A sack gripper has two forks, each a comb of tines held by two parallel rails. This part is one rail; 800 are needed a year. Datum: the middle of its length.

- Seven tines, 15 mm wide, stand against the inner face at 113 mm pitch, the middle one on the datum. Each has an M6 thread facing the rail.
- Two swing arms, 20 mm wide, bear on the outer face at ±180 mm. M8 screws come through them toward the rail.
- In a hard stop each tine pushes or pulls the rail with 224 N square to its face and 78 N downward.
- The gripper's mass counts against the robot's payload.
- Dust, and abrasion from sacks.

A plain flat bar meets every interface, so the rail is sawn from 20 × 15 mm stock in 6061-T6, then drilled and tapped. At 720 mm it extends 21 mm past the centres of the end tines.

The worst section is at an arm, where two tines overhang by 46 and 159 mm. The moment is 224 × (46 + 159) = 46 N m. The M8 thread leaves (20 − 8) × 15² / 6 = 450 mm³, so the stress is 102 MPa; the downward load adds about 17, and the sum is under half of the alloy's yield strength.

Seven 6.6 mm holes let the M6 screws pass into the tines from outside. Two M8 threads at ±180 mm go right through, which offers up to 15 mm of engagement in aluminium. The arms fall between the tines at 113 and 226 mm, so the screw heads stay clear of them.

The model, in OpenSCAD:

```openscad
// Tine rail.

$fn = 96;

eps = 0.1;

SIDES = [-1, 1];
CLEARANCE = 6.6;  // M6
TAP = 8;          // M8

SWING_X = 170;
SWING_T = 20;
RAIL_T = 15;
RAIL_H = 20;
RAIL_L = 720;
TINES = 7;
TINE_PITCH = 113;
TINE_X = [for (k = [0 : TINES - 1]) TINE_PITCH * (k - (TINES - 1) / 2)];

module through_hole(x, d) {
    translate([x, 0, -eps])
        cylinder(d = d, h = RAIL_T + 2 * eps);
}

module tine_rail() {
    difference() {
        translate([-RAIL_L / 2, -RAIL_H / 2, 0])
            cube([RAIL_L, RAIL_H, RAIL_T]);

        for (x = TINE_X)
            through_hole(x, CLEARANCE);

        for (side = SIDES)
            through_hole(side * (SWING_X + SWING_T / 2), TAP);
    }
}

tine_rail();
```
